We need the threaded part that holds a miniature ball rail down on an aluminium barrel. Take the rail's underside as zero height and its middle as zero length. The rail is 813 mm long and has 33 M3 screws at 25 mm pitch, the middle one at zero. Their tips reach 6.5 mm below the rail.

Under the rail runs a T-groove, open at the barrel's ends until the covers go on. Its neck is 3.6 mm wide. The wide part starts 2 mm down and is 8.6 mm wide and 3.4 mm high, with a clear channel below for the screw tips. The barrel is 814 mm long.

Count on about 1 kN of preload per screw. The air is dry but dusty. One fitter assembles each unit by hand. 2,000 units a year, one rail each.

Thirty-three loose nuts would fit the groove, but at 2,000 units that is 66,000 nuts a year to line up by hand. One bar brings all the threads in at once.

It is bright flat mild steel, 8 x 3 mm, sawn to 813 mm, so the section needs no machining. The width leaves 0.3 mm a side in the groove and overlaps the neck by 2.2 mm a side. The height leaves 0.4 mm, enough to slide it in from the end.

The M3 holes go right through at 25 mm pitch. The screws pass the bar's underside by 1.5 mm, so the whole thread is used, about five turns below the lead-in. Steel carries 1 kN on that length, where a soft aluminium thread would have less in hand. Each hole has a 0.3 mm lead-in on top, where the screw enters. Zinc plating keeps rust out of the threads.

The part in FreeCAD (millimetres):

```python
"""Nut bar. z = 0 is the bar's top, which lies 2 mm below the rail's underside when the screws are tight."""

import FreeCAD as App
import Part
from FreeCAD import Vector

LEAD_IN = 0.3
M3 = (3, 0.5)  # major diameter, pitch
RAIL_L = 813
RAIL_PITCH = 25
RAIL_HOLES = 33
RAIL_XS = [(k - RAIL_HOLES // 2) * RAIL_PITCH for k in range(RAIL_HOLES)]
NUT_BAR_W = 8
NUT_BAR_T = 3
DOWN = Vector(0, 0, -1)


def tapped_hole(mouth, d, depth):
    """A through hole at its thread's major diameter, with a lead-in at the mouth."""
    lead_in = Part.makeCone(d / 2 + LEAD_IN, d / 2, LEAD_IN, mouth, DOWN)
    bore = Part.makeCylinder(d / 2, depth + 0.5 - LEAD_IN, mouth + DOWN * LEAD_IN, DOWN)
    return lead_in.fuse(bore)


bar = Part.makeBox(RAIL_L, NUT_BAR_W, NUT_BAR_T, Vector(-RAIL_L / 2, -NUT_BAR_W / 2, -NUT_BAR_T))

# rail screws
bar = bar.cut([tapped_hole(Vector(x, 0, 0), M3[0], NUT_BAR_T) for x in RAIL_XS])

result = bar
Part.show(result)
```
